- Structural core of a powered thumb; holds its screw drive between root and tip joint.
- Datum: root axis; x toward the pad, z up (mm). All is centred on one mid-plane.
- Root: carrier cheeks 10.8 apart, bush 4 outside.
- Tip joint at (16.4, 57): the tip's pocket is 8.8 wide, bush 4 outside. A return spring, 4.8 long and 6.2 across, sits round the bush; its leg rests on an M1.6 screw at (13.8, 52).
- Screw axis x 8.7. Two thrust bearings, 9 across, fill z 15.1 to 23.9. Gearmotor 12 across below them, held by radial M1.6 screws.
- Nut: 4.92 across, 9 long, 2.4 fin toward -x. Its top must stop at z 47 and it runs 13.8 down. In front of the guide the fin carries a chin and a link, both 5 wide. They reach x 5.5, and the leaning link 5.9 at z 45.7; the chin's underside is 7.1 below the nut's top.
- A bar between tip and carrier moves past the +y side, 4.3 to 5.8 from the mid-plane. Below z 26 it keeps beyond x 12.4.
- Cover halves screw on at (8.5, 32.7) on the -y side and (8.5, 28) on the +y side, 5.3 from the mid-plane. Two ribs in the cover, from z 23 and z 42 and 2.5 high, stand 0.2 off the frame's back at x 14 and keep the halves from turning.
- Load: 333 N along the screw with 50 N on the pad. It pushes the screw down, through the lower bearing onto the motor's face, so the motor's two screws carry it, 167 N each.
- 500 a year, indoors.

Motor and root axis want the same height, so the frame passes the motor on its -x side as a beam, 10.6 mm wide and 5.6 mm deep at the root, tapering to 4.1 mm where the motor's socket begins, that keeps 0.1 mm from the case. One milling in 7075-T6 then holds both pivots, the bearing seat and the nut's guide in line. It is anodised.

Above the bearings it narrows to 8 mm to enter the tip's pocket. The top is a clevis 5.8 mm wide inside, which takes the spring between two ears; the tip's bush runs through all three.

The nut slides in a 5 mm bore, with a 2.5 mm slot for its fin. A 1.5 mm cross pin, pressed in 0.3 mm above the nut's upper position, stops it if the drive overruns.

Bosses on both sides carry the cover halves' screws.

The model, in build123d:

```python
"""Thumb frame."""

import math
from build123d import *

SINK = {1.6: 3.6, 2: 4.4, 2.5: 5.5, 3: 6.3}  # ISO 15065
WELL = {1.6: 4.2, 2: 6.2}
PRESS = 0.02
SIDE_PLAY = 0.1
BUSH_LEAD_IN = 0.2
NUT_PIN = (9.2, -4.3)
KNUCKLE_D = 3
AXLE_D = 2.5
BUSH_SEAT = {KNUCKLE_D: 4, AXLE_D: 3.5}  # the axles run in pressed bronze bushes
FORK_HALF = 1.25
SCREW_F = 4
GUIDE_D = 5
HOUSING_F, HOUSING_TOP, BLOCK_TOP, BLOCK_R, FIN_RELIEF = (-3.3, 7), -2.4, -28.2, 5.3, 1.2
THRUST = (4, 9, 4)
BEARING_TOP = -30.2
MOTOR_D = 12
SEAT_DEPTH = {"finger": 5.4, "thumb": 8.85, "swing": 6.55}
PRONG_R = 7.3
PRONG_GAP = 3.3
PRONG_LEN = 4.5
MOTOR_SCREW_Z = -1.6
LEVER_PIN = (3.5, 62.6)
TIP_PIVOT = (16.4, 57)
SPRING_SCREW = (13.8, 52)
CASE_SCREWS = {-1: (8.5, 32.7), 1: (8.5, 28)}
THUMB_LINK_LEN = 17.2
THUMB_SHORT = 4.4
FRAME_TOP, STOP_PIN, STOP_PIN_D = 45.7, (10.9, 48.05), 1.5  # 0.3 over the nut of the bent thumb
FRAME_HALF = 4
ROOT_HALF = 5.3
CLEVIS_HALF = 2.9
FRAME_EYES = [(0, ROOT_HALF, 0), (TIP_PIVOT[0], FRAME_HALF, TIP_PIVOT[1])]
CASE_SEAT = ROOT_HALF
THUMB_DRIVE = Pos(LEVER_PIN[0] + NUT_PIN[0], 0, LEVER_PIN[1] - THUMB_LINK_LEN + THUMB_SHORT - NUT_PIN[1]) * Rot(0, 0, -90)
SCREW_SEAT = Pos(0, -SCREW_F, BEARING_TOP)
CUT = Mode.SUBTRACT


def point(place, *at):
    return (place * Pos(*at)).position


def polar(r, angle, origin=(0, 0)):
    return origin[0] + r * math.cos(math.radians(angle)), origin[1] + r * math.sin(math.radians(angle))


def heading(a, b):
    return math.degrees(math.atan2(b[1] - a[1], b[0] - a[0]))


def outline(corners):
    """A polygon; a third number rounds that corner."""
    flat = [c[:2] for c in corners]
    turning = sum(a[0] * b[1] - a[1] * b[0] for a, b in zip(flat, flat[1:] + flat[:1]))
    with BuildSketch() as sketch:
        Polygon(*(flat if turning > 0 else flat[::-1]), align=None)
        for x, y, r in (c for c in corners if len(c) == 3):
            fillet(sketch.vertices().sort_by_distance((x, y, 0))[0], r)
    return sketch.sketch


def rect(x0, x1, y0, y1, r=0):
    return outline([(x, y, r) if r else (x, y) for x, y in ((x0, y0), (x1, y0), (x1, y1), (x0, y1))])


def disc(at, r):
    with BuildSketch() as sketch:
        with Locations(at):
            Circle(r)
    return sketch.sketch


def strap(a, ra, b, rb):
    """Two eyes and the tangents between them."""
    way, spread = heading(a, b), math.degrees(math.acos((ra - rb) / math.dist(a, b)))
    a1, a2, b1, b2 = (polar(r, way + s * spread, c) for c, r in ((a, ra), (b, rb)) for s in (1, -1))
    with BuildSketch() as sketch:
        with BuildLine():
            ThreePointArc(a1, polar(-ra, way, a), a2)
            Line(a2, b2)
            ThreePointArc(b2, polar(rb, way, b), b1)
            Line(b1, a1)
        make_face()
    return sketch.sketch


def along_y(sketch, y0, y1, mode=Mode.ADD):
    extrude(Plane.XZ.offset(-y0) * sketch, y1 - y0, dir=(0, 1, 0), mode=mode)


def along_z(sketch, z0, z1, mode=Mode.ADD):
    extrude(Plane.XY.offset(z0) * sketch, z1 - z0, dir=(0, 0, 1), mode=mode)


def turned(profile, mode=Mode.ADD):
    """Revolves (diameter, z) corners about Z."""
    revolve(Plane.XZ * outline([(d / 2, z) for d, z in profile]), Axis.Z, mode=mode)


def hole(at, way, d, depth, sink=0, tip=False):
    """A hole from a face, with a 90 degree countersink and the drill's point if asked."""
    mouth = Plane(at, z_dir=way)
    add(Solid.make_cylinder(d / 2, depth, mouth), mode=CUT)
    if tip:
        add(Solid.make_cone(d / 2, 0, d / 2 * math.tan(math.radians(31)), mouth.offset(depth)), mode=CUT)
    if sink:
        add(Solid.make_cone(sink / 2, d / 2, (sink - d) / 2, mouth), mode=CUT)


def eye(at, way, d):
    """The seat of a bush, right through, with a lead-in on the side where it enters."""
    hole(at, way, d, 15, sink=d + 2 * BUSH_LEAD_IN)


def sunk(at, way, d, depth, well=0):
    """Clearance and seat for an ISO 7046 screw, if need be at the foot of a well that takes the countersink."""
    hole(at, way, d + 0.2, depth, sink=SINK[d])
    hole(at, -Vector(way), WELL[d] if well else SINK[d], well or 1)


def motor_seat(kind):
    """Seat of the two F4-9M bearings, from its shoulder down, and the gearmotor's socket between two prongs, with a screw through each."""
    face = -SEAT_DEPTH[kind]
    mouth = face - PRONG_LEN
    with BuildPart() as seat:
        turned([(0, 0), (THRUST[1], 0), (THRUST[1], face), (MOTOR_D, face), (MOTOR_D, mouth), (0, mouth)])
        along_z(rect(-PRONG_R, PRONG_R, -PRONG_GAP, PRONG_GAP), mouth, face)
    return seat.part


def motor_screws(kind, seat):
    """Seat and inward way of the two screws that hold and clock a gearmotor."""
    return [(point(seat, 0, side * PRONG_R, MOTOR_SCREW_Z - SEAT_DEPTH[kind]), seat.position - point(seat, 0, side, 0)) for side in (-1, 1)]


def mount_motor(kind, seat):
    add(seat * motor_seat(kind), mode=CUT)
    for at, way in motor_screws(kind, seat):
        sunk(at, way, 1.6, 2, well=4)


def nut_way():
    """The nut's guide bore, and the slot for its fin, which runs on so that the nut's chin lands flat on the block."""
    with BuildPart() as way:
        along_z(disc((0, -SCREW_F), GUIDE_D / 2), BEARING_TOP, HOUSING_TOP)
        along_y(rect(-FORK_HALF, FORK_HALF, BLOCK_TOP - FIN_RELIEF, HOUSING_TOP + 2, 1), -HOUSING_F[1] - 6, -SCREW_F)
    return way.part


seat, front = THUMB_DRIVE * SCREW_SEAT, point(THUMB_DRIVE, 0, -HOUSING_F[1], BLOCK_TOP)
face = point(seat, 0, 0, -SEAT_DEPTH["thumb"])
back, prong, step, beam, mouth = face.X + BLOCK_R, face.X + PRONG_R, face.X - PRONG_R, face.X - MOTOR_D / 2 - SIDE_PLAY, face.Z - PRONG_LEN
with BuildPart() as frame:
    along_y(outline([(beam, 3), (beam, mouth), (prong, mouth), (prong, face.Z + 2), (back, face.Z + 5, 3), (back, 49, 2.1), (18.6, 51.5), polar(2.9, -5, TIP_PIVOT),
                     polar(2.9, 150, TIP_PIVOT), (9.4, 50), (9.4, FRAME_TOP, 1.5), (front.X + 0.5, FRAME_TOP), (front.X, FRAME_TOP - 12), (front.X, front.Z),
                     (step, front.Z), (-3, 3)]), -FRAME_HALF, FRAME_HALF)
    along_y(disc(TIP_PIVOT, 2.9), -FRAME_HALF, FRAME_HALF)
    along_y(outline([(-3, -3, 2.9), (beam, -3, 2.5), (beam, mouth), (face.X + PRONG_GAP, mouth), (face.X + PRONG_GAP, front.Z), (step + 2.4, front.Z), (0, 18.6), (-3, 3)]),
            -ROOT_HALF, ROOT_HALF)
    for side, at in CASE_SCREWS.items():
        along_y(strap(at, 2, (at[0], front.Z - 2), 2), 0, side * CASE_SEAT)
        hole((at[0], 0, at[1]), (0, side, 0), 1.6, 9)
    along_y(rect(0, 25, FRAME_TOP, 65), -CLEVIS_HALF, CLEVIS_HALF, CUT)
    add(THUMB_DRIVE * nut_way(), mode=CUT)
    mount_motor("thumb", seat)
    for at in FRAME_EYES:
        eye(at, (0, -1, 0), BUSH_SEAT[KNUCKLE_D])
    for at, d in ((STOP_PIN, STOP_PIN_D - PRESS), (SPRING_SCREW, 1.6)):
        along_y(disc(at, d / 2), -9, 9, CUT)
    sunk((SPRING_SCREW[0], -FRAME_HALF, SPRING_SCREW[1]), (0, 1, 0), 1.6, FRAME_HALF)

result = frame.part
```
